Two 6803 bearings on the 17 mm aluminium spindle of a joint motor are clamped by a nut with about 2.5 kN, and this part passes that force from one inner ring to the other. Taking the rear face of the front bearing as zero, the second bearing starts at 5 mm. The inner rings are 19.9 mm across with 0.3 mm chamfers at the bore; the shields and outer rings stand still, as do a shoulder of 23.8 mm bore and a wave washer of 21.4 mm bore round the gap. The motor runs at up to 2,400 rpm in dry rooms, and 1,500 are built a year.

Only a plain ring is needed, turned from aluminium tube. Aluminium expands with the spindle, so these 5 mm cost no clamping force as the motor warms.

The length is the 5 mm between the bearings. Its two faces must be parallel, or the nut would tilt the inner rings and bend the spindle.

The outside is 19.6 mm, just inside the 19.9 mm inner rings, so that it can't rub on the shields, and it stays 0.9 mm clear of the washer. The bore is 17.05 mm: it slides over the journal without forcing, and the clamping holds it in place.

The contact with the rings runs from their chamfer, 17.6 mm across, to 19.6 mm. That is 58 mm², so 2.5 kN presses with 43 MPa, which this aluminium bears easily.

The model, in build123d:

```python
"""Bearing spacer."""

from build123d import *

JOURNAL_D = 17
BEARING_W = 5
FRONT_BEARING_Z, REAR_BEARING_Z = 7, 17
ABUTMENT_D = 19.6
SPACER_BORE = JOURNAL_D + 0.05
SPACER_Z = FRONT_BEARING_Z + BEARING_W
SPACER_L = REAR_BEARING_Z - SPACER_Z
UP = (Align.CENTER, Align.CENTER, Align.MIN)

with BuildPart() as spacer:
    Cylinder(ABUTMENT_D / 2, SPACER_L, align=UP)
    Hole(SPACER_BORE / 2)

result = spacer.part
```
